This is the turning half of a hand-turned pivot on a slab lifter. It joins a pad frame to a fixed 45 mm spindle.

Zero is the slab-side face of the frame's 10 mm plate; plus is toward the slab. The plate has an 86.4 mm hole and six 9 mm holes on a 104 mm circle, for M8 screws from the minus side. Two taper roller bearings, 45 x 75 x 20 mm with cups 15.5 mm wide, run on the spindle. The first cone rests on a fixed 60 mm sleeve that ends at -20, and a 60 x 75 x 7 shaft seal runs on that sleeve. The bearing nut's thread runs from +23 to +41, and a hook spanner must reach the nut. A 99 mm cap closes the plus end, with four M5 screws on an 88 mm circle.

The centre of a 500 kg slab hangs up to 112 mm beyond zero, or its weight pulls straight along the axis. 500 a year.

Everything here is round and must run true, so the hub is turned from hollow C45 bar, then drilled in a jig and zinc plated.

An 86 mm pilot passes through the plate and centres the frame. Behind it, a 119 mm flange seats on the plate and takes six M8 threads, 13 mm deep. Upright, the slab's 4.9 kN x 112 mm = 549 N m puts roughly 3.5 kN on the most loaded screw.

Inside, one 75 mm bore comes in from each end and leaves a 6 mm shoulder, 67 mm in diameter, between the cups. The cups stand back to back there, so their load lines spread outward and resist tipping. The seats are 0.03 mm under size, because the cups turn against a load that stays put and would creep in a loose bore. The front bore runs on to hold the seal.

The hub ends 28 mm past the plate, so the nut stands clear for its spanner. Four M5 threads there hold the cap.

CAD program (CadQuery, mm):

```python
"""Hub. z = 0 is the plate's face away from the slab, so the brief's zero lies at z = 10; +z is toward the slab."""

import math
import cadquery as cq

HEAVY = 10
CORE = {4: 3.3, 5: 4.2, 6: 5, 8: 6.8, 10: 8.5}
BEARING_OD = 75
HUB_FRONT, HUB_SHOULDER, HUB_STEP, HUB_BACK = -18, (10, 16), 34, 38  # the nut stands clear of the hub, for a hook spanner
HUB_PILOT, HUB_D, HUB_REAR_D, HUB_BORE, HUB_SCREW_R, CAP_SCREW_R = 86, 120, 100, 67, 52, 44
HUB_SCREWS = [(HUB_SCREW_R * math.cos(math.radians(a)), HUB_SCREW_R * math.sin(math.radians(a))) for a in range(30, 390, 60)]
CAP_SCREWS = [(CAP_SCREW_R * math.cos(math.radians(a)), CAP_SCREW_R * math.sin(math.radians(a))) for a in range(45, 405, 90)]
HUB_TAP, CAP_TAP = (13, 17), (12, 15)


def half_section(*corners):
    """The section of a round piece, from its corners as (diameter, z)."""
    return cq.Workplane("XZ").polyline([(d / 2, z) for d, z in corners]).close()


HUB_OUTSIDE = [(HUB_PILOT - 2, HUB_FRONT), (HUB_PILOT, HUB_FRONT + 1), (HUB_PILOT, HEAVY), (HUB_D - 3, HEAVY), (HUB_D - 1, HEAVY + 1),
               (HUB_D - 1, HUB_STEP - 1), (HUB_D - 3, HUB_STEP), (HUB_REAR_D, HUB_STEP), (HUB_REAR_D, HUB_BACK - 0.5), (HUB_REAR_D - 1, HUB_BACK)]
HUB_SEAT = BEARING_OD - 0.03  # N7: the cups turn, and the load's direction stays put
HUB_INSIDE = [(HUB_SEAT + 1.6, HUB_FRONT), (HUB_SEAT, HUB_FRONT + 0.8), (HUB_SEAT, HUB_SHOULDER[0]), (HUB_BORE, HUB_SHOULDER[0]),
              (HUB_BORE, HUB_SHOULDER[1]), (HUB_SEAT, HUB_SHOULDER[1]), (HUB_SEAT, HUB_BACK - 0.8), (HUB_SEAT + 1.6, HUB_BACK)]

hub = (
    half_section(*HUB_OUTSIDE, *HUB_INSIDE[::-1])
    .revolve(360, (0, 0, 0), (0, 1, 0))
    .copyWorkplane(cq.Workplane(cq.Plane(origin=(0, 0, HEAVY), xDir=(1, 0, 0), normal=(0, 0, -1))))
    .pushPoints(HUB_SCREWS)
    .cboreHole(CORE[8], 8, *HUB_TAP)
    .copyWorkplane(cq.Workplane("XY", origin=(0, 0, HUB_BACK)))
    .pushPoints(CAP_SCREWS)
    .cboreHole(CORE[5], 5, *CAP_TAP)
)

result = hub
```
